6,000 a year, for metal sunglasses: the socket in which a nose pad pivots.

Work from the middle of the pivot. The pad has a lug 0.8 mm thick with a 1.4 mm hole. The lug's rounded end reaches 1.2 mm from the pivot at most, and the pad's flat back lies 1.5 mm from it on the other side. The pivot is a stock slotted screw, M1.2 x 0.25, 3 mm long, with a 1.8 mm head. The pad should rock freely by about 10 degrees each way and then stop. The screw has to stay tight without gripping the lug.

A 0.9 mm titanium wire carries the socket. It is joined end-on to the side that faces up the pad, 1.5 mm from the pivot, with its axis 1 mm off the lug's mid-plane toward the screw's head. Wear puts up to 0.2 N on the pad. The piece is seen through the lens, close to skin and sweat, so it should be small and smooth.

The lug must stay free while the screw is tight, so the screw locks in the socket and not on the lug. The socket is a 3 x 3 mm block with a 1 mm slot, which leaves 0.1 mm each side of the lug. Both 1 mm cheeks are tapped, four turns each. Threaded into both, the screw cannot draw them together.

The slot's floor lies 1.4 mm from the pivot, clear of the lug's 1.2 mm reach as it turns. The mouth stops 1.25 mm from the pivot on the pad's side, 0.25 mm short of the pad's back. With the block 3 mm wide and its edges broken by 0.1 mm, its corners meet the pad after about 11 degrees of rock, and that is the stop. This holds only while the lug's hole is centred on the screw. The 1.4 mm hole has 0.1 mm of play round the 1.2 mm screw, so in wear the nose pushes the pad's back to 1.4 mm from the pivot, and the pad rocks only about 6 degrees each way. The pad's designer is therefore asked to bring the lug's hole down to 1.25 mm, which gives about 10 degrees in wear.

The carrying wire lands on the middle of one cheek, with 0.9 mm of metal between it and the screw's hole.

Grade 2 titanium welds to the wire and resists sweat. The block is milled and slit on the end of a bar, and tapped after welding. The two back corners are rounded by 1.4 mm. Sharp from the mill, the other outer edges are not smooth enough so close to skin, so the blocks are tumbled before they are welded, which breaks these edges by about 0.1 mm. Tumbling breaks the slot's lips too, though the program leaves those sharp. The cheek then has 0.8 mm of flat under the 0.9 mm wire, and the weld fills the 0.05 mm beyond it on each side.

CAD program (CadQuery, mm):

```python
"""Pad box."""

import cadquery as cq

M12 = dict(d=1.2, pitch=0.25, length=3, head=1.8, high=0.7, core=0.95)
LUG_TOP = 1.1
BOX_W, BOX_MOUTH, BOX_BACK, BOX_R = 3, 1.25, 2.1, 1.4
BOX_EDGE = 0.1  # broken by tumbling
BOX_H, BOX_SLOT, SLOT_PLAY = 3, 1, 0.3  # the play lies between the lug and the slot's floor

slot = cq.Workplane("XY").box(2 * (LUG_TOP + SLOT_PLAY), 2 * BOX_W, BOX_SLOT)

box = (
    cq.Workplane("XY")
    .center((BOX_BACK - BOX_MOUTH) / 2, 0)
    .box(BOX_MOUTH + BOX_BACK, BOX_W, BOX_H)
    .edges("|Z and >X")
    .fillet(BOX_R)
    .edges("<X or >Z or <Z")
    .fillet(BOX_EDGE)
    .cut(slot)
    .faces(">Z")
    .workplane(origin=(0, 0, 0))
    .hole(M12["d"])  # both cheeks tapped M1.2 x 0.25, so that the screw locks without pinching the lug
)

result = box
```
